The side walls of a tall pallet vehicle need a large plain face for the site's lettering, readable across a hall. y is measured from mid-length, z from the floor.

It is fixed to the outside of a window panel. The panel has through holes for M5 at y ±505, z 1968 and 2327; the same screws also clamp the pane behind. The window itself is open between y ±482, from z 1910 to 2445, so most of this part has no panel behind it. The pane's face lies 3 mm further in; the pane is 4 mm polycarbonate.

Stay clear of the stop buttons, 60 across, at y ±612, z 1810, and of the pane's own screws at y ±420, z 1810 and 2560. It carries only its own weight and the push of a hand. It sits high up, so it should be light. 120 a year, wiped in damp air.

Four screws at the corners and no load: a flat sheet is enough. I make it 1040 x 395, which puts each hole's centre 15 and 18 mm from the edges and keeps well away from buttons and screws.

Across the window it spans 964 freely. At 1.9 mm it will bow under a hand, and after 3 mm it touches the pane, but that is only about a third as stiff for the same width and gives with it. So the sheet must spring back by itself: 100 N in the middle makes 100 x 964 / 4 = 24,100 Nmm, which over 395 x 1.9² / 6 = 238 mm³ is 101 MPa, and 5052-H32 yields at 160 MPa or more. It needs no folded edge or rib. It weighs 1040 x 395 x 1.9 mm at 2.7 g/cm³, about 2.1 kg; steel would be three times that at over 2 m height.

5052 aluminium does not rust where the paint is scratched in cleaning. The laser cuts the outline with 5 mm corner radii and the four 5.5 holes. The pale paint is the ground for the lettering.

The part in build123d (millimetres):

```python
"""Sign."""

from functools import cache
from build123d import *

SKIN = 1.9
CLEAR = {3: 3.4, 4: 4.5, 5: 5.5, 6: 6.6, 8: 9, 10: 11}  # clearance holes
SIDES = (-1, 1)
SIGN_Y, SIGN_LOW, SIGN_TOP = 520, 1950, 2345
SIGN_SCREWS = [(s * 505, z) for s in SIDES for z in (1968, 2327)]
CUT = Mode.SUBTRACT


def side(x):
    """Sketch plane with (y, z), facing +x."""
    return Plane.YZ.offset(x)


def rect(u0, u1, v0, v1, r=0, mode=Mode.ADD):
    with Locations(((u0 + u1) / 2, (v0 + v1) / 2)):
        RectangleRounded(abs(u1 - u0), abs(v1 - v0), r, mode=mode) if r else Rectangle(abs(u1 - u0), abs(v1 - v0), mode=mode)


def circles(spots, d, mode=CUT):
    with Locations(*spots):
        Circle(d / 2, mode=mode)


@cache
def make_sign():
    with BuildPart() as sign:
        with BuildSketch(side(0)):
            rect(-SIGN_Y, SIGN_Y, SIGN_LOW, SIGN_TOP, 5)
            circles(SIGN_SCREWS, CLEAR[5])
        extrude(amount=SKIN)
    return sign.part


result = make_sign()
```
